In a battery pack, two rows of cells lie end to end, and this part joins a pair in one row to the pair behind it in series. It is laser welded to the cells, and the beam needs free access to each joint.

Measured from the midpoint of the gap, at the height of the cell axes:

- The cell ends finally face each other 1.2 mm apart.
- Cells are 18.4 mm across, with axes 9.4 mm to each side.
- The tray's floor is 10 mm below.
- A 1.2 mm rib stands 18.8 mm to one side.
- The part carries 25 A for 180 s, uncooled.
- The yearly need is 100,000.

Once the rows are in line, no laser reaches the 1.2 mm gap. The link is therefore a flat copper strip, blanked, welded to both rows and folded afterwards.

Strip 0.3 mm thick with an inside fold radius of 0.3 mm stacks to 0.3 + 0.6 + 0.3 = 1.2 mm and fills the gap. The fold starts 8.8 mm below the axes. Laid flat, the cell centres are 2 × 8.8 + π × 0.45 = 19.0 mm apart, so the rows clear each other by 0.6 mm while they are welded. Folded, the link stays 0.6 mm above the floor.

Each plate is 31 × 12 mm, with a slit at each cell so that both sides lie flat for welding. The fold is 20 mm wide: 6 mm² and 4.2 A/mm².

Each plate's tongue is rounded by 0.5 mm only where it leaves the plate. The same rounding at its lower corners, where it runs into the fold, would leave four sharp nicks 0.5 mm deep at the bend lines, where the copper can tear as it is folded, and only 19 mm of width there: 5.7 mm² and 4.4 A/mm². These four corners therefore have none, and the strip's edges run straight through the fold at 20 mm.

The part in OpenSCAD (millimetres):

```openscad
// Middle link. One strip, welded flat to both rows and then folded, so that the rows lie end to end; the fold is below.

$fn = 96;
eps = 0.01;

CELL_PITCH = 18.8;
LINK_T = 0.3;
LINK_W = 31;
LINK_H = 12;
LINK_R = 3;
WELD_SLIT = [7, 0.8];
TONGUE_R = 0.5;  // only where the tongue leaves the plate; its edges run straight into the fold
FOLD_W = 20;
FOLD_R = 0.3;
FOLD_DROP = 8.8;  // unfolded, a middle link reaches two rows that stand side by side

function arc(r, from, to) =
    let (n = $fn / 2)
    [for (i = [0 : n]) let (a = from + (to - from) * i / n) r * [cos(a), sin(a)]];

module slot(size) {
    hull()
        for (side = [-1, 1])
            translate([side * (size[0] - size[1]) / 2, 0])
                circle(d = size[1]);
}

// A plate over so many cell ends, slit at each so that it lies flat for the welds on both sides.
module link_plate(cells, height, tongue) {
    width = tongue[0];
    reach = tongue[1];

    rotate([90, 0, 0])
        linear_extrude(LINK_T)
            difference() {
                offset(r = -TONGUE_R) offset(delta = TONGUE_R)
                    union() {
                        offset(r = LINK_R)
                            square([LINK_W + (cells - 2) * CELL_PITCH - 2 * LINK_R, height - 2 * LINK_R], center = true);
                        translate([-width / 2, min(reach, 0)])
                            square([width, abs(reach)]);
                    }
                for (i = [0 : cells - 1])
                    translate([(i - (cells - 1) / 2) * CELL_PITCH, 0])
                        slot(WELD_SLIT);
            }
}

// The half-round bend, with its ends run slightly up into the tongues.
module fold() {
    translate([0, 0, -FOLD_DROP])
        rotate([90, 0, 90])
            linear_extrude(FOLD_W, center = true)
                polygon(concat(
                    [[-FOLD_R - LINK_T, eps]],
                    arc(FOLD_R + LINK_T, 180, 360),
                    [[FOLD_R + LINK_T, eps], [FOLD_R, eps]],
                    arc(FOLD_R, 360, 180),
                    [[-FOLD_R, eps]]
                ));
}

module link() {
    fold();
    for (y = [-FOLD_R, FOLD_R + LINK_T])
        translate([0, y, 0])
            link_plate(2, LINK_H, [FOLD_W, -FOLD_DROP]);
}

link();
```
